The handle of a miniature circuit breaker closes each of three poles through a pawl, which must carry the push while a latch supports it and fold away when the latch goes; 900,000 a year. With the contacts open, positions count from the 1.5 mm pin in the contact lever on which it turns, with 3.3 mm of room along the pin: a 1.5 mm wire link hooks in 2 mm behind and 3.5 mm below, pushing with 9.5 N on a 3.8 mm arm at first and 16 N on 1.5 mm when closed. The latch's end face runs parallel to a line 45° down and back, 0.3 mm to its upper side, from 6.8 to 8.8 mm out; the pawl must fold 44° that way, and 46° in passing as the handle swings back, between lever posts of 3 mm (1 ahead, 5.9 below) and 1.6 mm (3.85 behind, 1.6 above), and a returning latch may meet it not quite home.

The pawl is a lever that makes the latch's task light. Its nose reaches 7.7 mm from the pin, while the link's push acts on a much shorter arm. The latch therefore carries 9.5 × 3.8 / 7.1 = 5 N at first and only 16 × 1.5 / 7.1 = 3.4 N with the contacts closed. A lighter load means less friction when the latch has to slide out.

The nose's flat side lies along the 45° line and overlaps the latch's end by 0.6 mm. Its tip is slanted. If the latch returns before the pawl is home, it presses on this slant and pushes the pawl the rest of the way, through the play of the link.

It is a flat piece 3 mm thick, injection moulded in PBT-GF30 V0, which takes up little moisture and so keeps the overlap. Both holes are 1.65 mm, 0.15 mm over pin and link, with about 1 mm of material round them. The outline passes between the lever's two posts through the whole fold.

The model, in build123d:

```python
"""Pawl."""

from contextlib import contextmanager
from build123d import *

DRAFT = 0.6
PIN_D = 1.5
LATCH_LOW = 1
LATCH_TOP = 4
RUNNING = 0.15
PAWL_AT = Vector(10.5, 0)
LINK_AT = Vector(8.5, -3.5)
STRUT = 7.4
STRUT_ANGLE = -45
LINK_D = 1.5


@contextmanager
def layer(start, end, mode=Mode.ADD, plane=Plane.XY, drafted=True):
    """Extrudes the sketch of its block from start to end. Moulded walls over 3 mm get draft."""
    with BuildSketch(plane.offset(start), mode=Mode.PRIVATE) as sketch:
        yield
    solids = [Solid.extrude(face, plane.z_dir * (end - start)) for face in sketch.sketch.faces()]
    if drafted and abs(end - start) > 3:
        lean = DRAFT if end > start else -DRAFT
        solids = [s.draft(s.faces().filter_by(plane, reverse=True), plane.offset(start), lean) for s in solids]
    add(solids, mode=mode)


def outline(*points, mode=Mode.ADD):
    face = Face(Wire.make_polygon(points))
    add(face if face.normal_at().Z > 0 else -face, mode=mode)


def discs(d, *places, mode=Mode.ADD):
    with Locations(*(places or [(0, 0)])):
        Circle(d / 2, mode=mode)


# The latch presses on its slanted end and so pushes it home through the play of the link
with BuildPart() as part:
    with layer(0, LATCH_TOP - LATCH_LOW):
        discs(3.8)
        discs(3.4, LINK_AT - PAWL_AT)
        with Locations(Rot(Z=STRUT_ANGLE)):
            outline((-1, 0), (0, -5), (0, -STRUT), (0.5, -0.3 - STRUT), (1.4, -0.1 - STRUT), (2.5, -4.5), (1.7, 0))
        discs(PIN_D + RUNNING, mode=Mode.SUBTRACT)
        discs(LINK_D + RUNNING, LINK_AT - PAWL_AT, mode=Mode.SUBTRACT)

result = part.part
```
